Where a robot's cables leave the fixed pipe on its swing axis, something must cover them up to their clamp on the turning column. All heights are above the floor, on that axis. The pipe has a 90 mm bore and ends at 420 mm; a rubber cone on it closes to a 58 mm lip at 456 to 460 mm. The cable clamp gathers the cables to a 32 mm bundle, and its lower edge is at 870 mm. Two loop clamps, bought to suit the guard, hold it to the column at 538 and 836 mm. The guard turns with the column, ±180° against pipe and lip, while about 790 mm² of cable twists inside it. Chips and coolant fall on it. One per robot, 3,000 a year.

The cables twist and rub inside the guard, so it wants a smooth, slippery wall that coolant doesn't attack. HDPE pipe gives that as sold and is sawn to length.

- The 50 mm bore has 1,960 mm² of area. The cables fill 40% of it and can still shift as they twist.
- A 3 mm wall makes the outside 56 mm, which leaves 1 mm all round inside the rubber lip. The guard turns there without rubbing, and the gap is too small for most chips.
- It is 466 mm long, from 400 to 866 mm. The lower end hangs 20 mm inside the pipe, so no cable is bare at the joint. The upper end stops 4 mm short of the cable clamp.
- Both mouths are countersunk by 2 mm, since a sawn edge would cut into moving cables.
- Alone, the pipe doesn't keep chips and coolant out. Its upper mouth is open round the 32 mm bundle, a ring 9 mm wide, and coolant that runs down its outside enters the 1 mm gap at the lip. So it is fitted with two pieces of NBR rubber, which stands coolant: a bung and a drip ring.
- The bung is slit, to go round the cables. It is 51 mm outside and 32 mm inside, so the 50 mm bore squeezes it shut on the bundle. Its flange, 58 mm across and 3 mm thick, covers the countersunk rim and leaves 1 mm under the cable clamp. The bung is therefore pressed in before that clamp is closed.
- The drip ring is 54 mm inside and 80 mm outside, and sits tight on the guard, 3 mm above the lip. Its edge turns down by 2 mm, so coolant drops from there on to the cone, 11 mm outside the gap. The ring can't pass the loop clamps: it is held over the lip while the guard is pushed down through it.

The part in CadQuery (millimetres):

```python
"""Harness guard. Turns with the column, and covers the cables from inside the pipe up to their clamp. z = 0 is its lower end, 400 mm above the floor"""

import cadquery as cq

D, BORE, LENGTH, FLARE = 56, 50, 466, 2  # the harness fills 40% of its bore


# Two rubber pieces are fitted to it: a slit bung in the upper mouth, and a drip ring at z = 63, above the pipe's lip
guard = (
    cq.Workplane("XY")
    .circle(D / 2)
    .circle(BORE / 2)
    .extrude(LENGTH)
    .faces("<Z or >Z")
    .edges(cq.selectors.RadiusNthSelector(0))
    .chamfer(FLARE)
)

result = guard
```
